A ball clutch protects the gears of an electric actuator. Its stack of disc springs lies between two plates of one kind, designed here.
- Hub, on the common axis: a 20 mm stem with two flats 18 mm apart. The plates turn with it and slide along it.
- Springs: 40 mm outside, 20.4 mm inside, resting on each plate with their outer edge.
- Front plate: presses on six 10 mm balls on a 19 mm radius, which roll and rub on it when the clutch slips.
- Rear plate: backed by a nut 32 mm across.
- Force: 460 N at rest, about 720 N while the balls climb out of their seats.
- The surrounding bore is 43 mm at its narrowest.
- Greased, −25 to 65 °C.
- Two per actuator, 16,000 a year.

Both places get the same plate, so one blanking die serves all 16,000 a year. It is a flat disc, 2 mm thick and 41.5 mm across. That covers the springs' 40 mm edge and leaves at least 0.75 mm to the bore round it.

The hole repeats the hub's section with 0.2 mm of play: 20.2 mm across, with flats 18.2 mm apart. The plates therefore turn with the hub and still slide, and nothing turns against the springs.

The rear plate is bent most, because the springs push at a radius of 20 mm and the nut supports it at 16 mm. The plate is free at its hole, so it dishes like a disc spring, and the stress is highest round the hole's edge: 6 × 720 × 4 / (2π × 2² × 10.1 × ln(20.75 / 10.1)) = about 95 MPa. Case-hardened 16MnCr5 bears several times that. In front, balls and spring edge are only 1 mm apart in radius.

The balls need a hard track, so the 16MnCr5 is case-hardened. Tumbling takes off the burrs.

The part in CadQuery (millimetres):

```python
"""Pressure plate."""

import math

import cadquery as cq

HUB_D = 20
HUB_AF = 18
PRESSURE_D, PRESSURE_T, PRESSURE_PLAY = 41.5, 2, 0.2


def two_flats(workplane, play=0):
    """The section of the hub's stem, on which the pressure plates slide without turning."""
    r = (HUB_D + play) / 2
    y = (HUB_AF + play) / 2
    x = math.sqrt(r**2 - y**2)
    return (
        workplane.moveTo(-x, -y)
        .lineTo(x, -y)
        .threePointArc((r, 0), (x, y))
        .lineTo(-x, y)
        .threePointArc((-r, 0), (-x, -y))
        .close()
    )


plate = two_flats(cq.Workplane("XY").circle(PRESSURE_D / 2), PRESSURE_PLAY).extrude(PRESSURE_T)

result = plate
```
